Middle section of a dry hull for 300 m of water. x runs from its front end; angles count from starboard, with 90 on top.
- It fills the 330 mm between the collars of two joint rings, flush at 220 mm outside.
- The rings enter by 120 mm in front and 73 mm behind. They are 210.8 mm across; their last 21.5 mm is 208.9 mm with two 3.5 mm O-rings.
- Each ring has a 4 mm dowel, 3 mm proud, 4 mm inside the tube's end at 260 degrees.
- Threads in the rings: M4 at x 10 (30 degrees, then every 60); M5 at x 54 and 94 (0, 82, 98, 180, 211, 329), at 282 and 297 (0, 180), and at 320 (60, 120, 240, 300; heads flush).
- Cable tubes of 16.5 mm pass at x 311 (0, 180).
- 30 bar outside; 103 kN of end thrust.
- Crews part the joints with two flat bars.
- 30 a year.

Sealing on the bore decides this tube. It is turned inside and out from thick aluminium 6061-T6 tube, since drawn tube isn't round enough for O-rings.

Each socket is 211 mm wide up to the seals' place, then leads down to a 209 mm seat. All screw holes lie in the wider part, so the O-rings pass them without touching, and no hole opens into the dry space.

Over the seats the wall is 5.5 mm: 3 × 110 / 5.5 = 60 MPa, a quarter of yield. The middle 82 mm is 7 mm thick. The end thrust on the chamfered, slotted end faces gives about 50 MPa.

Each end has a 4.1 mm slot for the dowel, so the tube fits one way round only, and two opposed slots, 16 mm wide and 4 mm deep, in which bars are twisted to draw the joint. The cable tubes get 17.5 mm holes.

CAD program (CadQuery, mm):

```python
"""Centre tube. The brief's x is z here, from the tube's front end; x points to starboard and y up. Stations such as MAIN_SEAM count from the vehicle's nose."""

import math
import cadquery as cq

CLEAR = {4: 4.5, 5: 5.5}
SUNK_HEAD = {5: 11.2}  # ISO 10642: head

HULL_D, HULL_BORE = 220, 206
HULL_R = HULL_D / 2
MAIN_SEAM = 802
POD_SEAM = 1136
COLLAR = 2  # each joint ring has a collar, this far to either side of its seam, on which both tubes stop
SEAT_D = 209
BELT_EDGE = 124  # the centre tube is thicker in its middle
SOCKET_D, SPIGOT_D, LAND_LENGTH = 211, 210.8, 21.5  # wider than the seals, which so pass the screw holes untouched
SPIGOT_R = SPIGOT_D / 2
HULL_WALL = HULL_R - SPIGOT_R
END_CHAMFER = 0.6
SCREW_EDGE = 10
KEY_ANGLE = 260
KEY_SLOT = (4.1, 7)
KEY_LEAD = 1
PRY_ANGLES, PRY_SLOT = (100, 280), (16, 4)  # width, depth; two pry bars, twisted in them, draw a joint 12 off its seals
SIX = (30, 90, 150, 210, 270, 330)
LINK_SCREW = COLLAR + SCREW_EDGE
POD_SEAM_ANGLES = (60, 120, 240, 300)
MAIN_RING_SPAN, POD_RING_SPAN = (-38, 122), (-75, 56)  # from the seam
BAND_X = 845
BAND_WIDTH = 66
BAND_SCREWS = (BAND_X + 13, BAND_X + BAND_WIDTH - 13)
BLOCK_ANGLES = (0, 180)
END_BAR_ANGLES = (211, 329)
LOOP_ANGLES = (82, 98)  # screws on both sides of a lifting bar on top of the hull take the lift into the front ring
POD_X = 1054
STEM_Z = 61
STEM_WAY = 17.5
POD_SCREWS = (32, 47)

BAND_ANGLES = (*BLOCK_ANGLES, *END_BAR_ANGLES, *LOOP_ANGLES)
POD_STATIONS = [POD_X + z for z in POD_SCREWS]
WALL_DRILL = HULL_WALL + 3
CENTRE_TUBE_X = MAIN_SEAM + COLLAR
LENGTH = POD_SEAM - COLLAR - CENTRE_TUBE_X


def tube_end(depth):
    """The socket for a spigot, a 20 degree lead-in, and the bore, on which the seals seat: corners (radius, distance from the end)."""
    lead = depth - LAND_LENGTH + 0.3
    return [
        (SOCKET_D / 2 + END_CHAMFER, 0),
        (SOCKET_D / 2, END_CHAMFER),
        (SOCKET_D / 2, lead),
        (SEAT_D / 2, lead + 2.75),
        (SEAT_D / 2, BELT_EDGE - 3),
        (HULL_BORE / 2, BELT_EDGE),
    ]


def drill(tube, stations, angles, d, sink=0):
    """Drills the wall from outside, at each station and angle."""
    lead = 0.2
    points = [(x - CENTRE_TUBE_X, 0) for x in stations]
    for angle in angles:
        a = math.radians(angle)
        out = cq.Vector(math.cos(a), math.sin(a), 0)
        plane = cq.Plane(origin=out * (HULL_R + lead), xDir=(0, 0, 1), normal=out)
        spots = tube.copyWorkplane(cq.Workplane(plane)).pushPoints(points)
        if sink:
            tube = spots.cskHole(d, sink + 2 * lead, 90, depth=WALL_DRILL + lead)
        else:
            tube = spots.hole(d, depth=WALL_DRILL + lead)
    return tube


def end_slot(side, angle):
    """A slot through the wall at the front end, from the corners of its one side."""
    outline = side + [(-u, v) for u, v in side[::-1]]
    return (
        cq.Workplane("YZ", origin=(HULL_R, 0, 0))
        .polyline(outline)
        .close()
        .extrude(WALL_DRILL, both=True)
        .rotate((0, 0, 0), (0, 0, 1), angle)
    )


outside = [
    (HULL_R - END_CHAMFER, 0),
    (HULL_R, END_CHAMFER),
    (HULL_R, LENGTH - END_CHAMFER),
    (HULL_R - END_CHAMFER, LENGTH),
]
fore = tube_end(MAIN_RING_SPAN[1] - COLLAR)
rear = [(r, LENGTH - z) for r, z in tube_end(-POD_RING_SPAN[0] - COLLAR)]

tube = (
    cq.Workplane("XZ")
    .polyline(outside + rear + fore[::-1])
    .close()
    .revolve(360, (0, 0, 0), (0, 1, 0))
)

tube = drill(tube, [CENTRE_TUBE_X + SCREW_EDGE], SIX, CLEAR[4])
tube = drill(tube, BAND_SCREWS, BAND_ANGLES, CLEAR[5])
tube = drill(tube, POD_STATIONS, BLOCK_ANGLES, CLEAR[5])
tube = drill(tube, [POD_X + STEM_Z], BLOCK_ANGLES, STEM_WAY)
tube = drill(tube, [POD_SEAM - LINK_SCREW], POD_SEAM_ANGLES, CLEAR[5], sink=SUNK_HEAD[5])

# Each end has its key slot, with a lead-in, and two pry slots.
(key, key_depth), (pry, pry_depth) = KEY_SLOT, PRY_SLOT
key_side = [(key / 2 + KEY_LEAD, 0), (key / 2, KEY_LEAD), (key / 2, key_depth)]
pry_side = [(pry / 2, 0), (pry / 2, pry_depth)]
slots = [end_slot(key_side, KEY_ANGLE)] + [end_slot(pry_side, angle) for angle in PRY_ANGLES]
for slot in slots:
    tube = tube.cut(slot).cut(slot.mirror("XY", (0, 0, LENGTH / 2)))

result = tube
```
